Cleaners open the dust box of this robot to change a 6 L bag. Design its lid.

The datum is the box's rim, with its centre line and front edge. The rim measures 308 x 157, with corner radii of 37 in front and 10 behind. On it lies a rubber gasket, 1 mm thick, 0.8 when squeezed. Two M4 inserts for thumb screws sit in ears 162 from the centre line, 92 behind the front edge. The full bag needs to rise 50 above the rim over an area of 252 x 104, starting 39 behind the front edge. A sheet with electronics lies 66 above the rim.

The fan can pull 0.1 bar in the box. Fine dust, dry air, rough hands. 3,000 a year.

The lid is a flat flange with a dome for the bag, a simple shape for an injection mould with no slides. ABS is tough enough for daily handling and stays dry here.

The wall is 2.5 mm throughout. The flange follows the rim's outline, with an ear at each side and a 4.5 hole for the thumb screw. Two screws are enough, because the suction itself presses the lid on its gasket: 0.1 bar on 308 x 157 mm is about 480 N.

The dome stands 56 mm high, which gives the bag its 50 and keeps about 9 mm to the sheet above. Its sides lean 2 degrees for the mould. The top spans about 114 mm across; held at its edges, it sees 0.5 x 0.01 x 114² / 2.5² = 10 MPa under full suction. The top edge is rounded with 3.75, and the root on the flange with 1.25, so that neither corner starts a crack.

The part in CadQuery (millimetres):

```python
"""Dust lid, in the robot's coordinates: x = 0 is the rim's centre line, y runs rearward with the rim's front edge at 87.8, and z = 418 is the flange's underside."""

import math
import cadquery as cq

DRAFT = 1
COVE = 0.5
CLEAR = {3: 3.4, 4: 4.5, 5: 5.5, 6: 6.6}  # ISO 273 clearance holes
STRAP_Z = 291
BOX_Z = 418
BOX_WALL = 2.5
LID_SCREWS = [(162, 180), (-162, 180)]


def tan(degrees):
    return math.tan(math.radians(degrees))


def dome_outline(inset):
    return cq.Sketch().rect(266 - 2 * inset, 118 - 2 * inset).vertices().fillet(20 - inset)


def lid_dome(inset):
    height = 56 - inset + bool(inset)
    top = dome_outline(inset + height * tan(2)).moved(cq.Location(cq.Vector(0, 0, height)))
    return (
        cq.Workplane("XY", origin=(0, 179, BOX_Z - bool(inset)))
        .placeSketch(dome_outline(inset), top)
        .loft(ruled=True)
        .faces(">Z")
        .edges()
        .fillet(BOX_WALL * (1 + COVE) - inset)
    )


BOX_FLARE = (BOX_Z - STRAP_Z) * tan(DRAFT)

flange = (
    cq.Workplane("XY", origin=(0, 166.5, BOX_Z))
    .rect(304 + 2 * BOX_FLARE, 153 + 2 * BOX_FLARE)
    .extrude(BOX_WALL)
    .edges("|Z and <Y")
    .fillet(35 + BOX_FLARE)
    .edges("|Z and >Y")
    .fillet(8 + BOX_FLARE)
)

lid_ears = (
    cq.Workplane("XY", origin=(0, 0, BOX_Z))
    .pushPoints(LID_SCREWS)
    .rect(19, 16)
    .extrude(BOX_WALL)
    .edges("|Z")
    .fillet(5)
)

screw_holes = (
    cq.Workplane("XY", origin=(0, 0, BOX_Z - 1))
    .pushPoints(LID_SCREWS)
    .circle(CLEAR[4] / 2)
    .extrude(BOX_WALL + 2)
)

# The cove runs round the foot of the dome, on the flange's top
dome_foot = cq.selectors.BoxSelector(
    (-134, 119, BOX_Z + BOX_WALL - 0.5),
    (134, 239, BOX_Z + BOX_WALL + 0.5),
    boundingbox=True,
)

lid = (
    flange.union(lid_ears)
    .union(lid_dome(0))
    .edges(dome_foot)
    .fillet(BOX_WALL * COVE)
    .cut(lid_dome(BOX_WALL))
    .cut(screw_holes)
)

result = lid
```
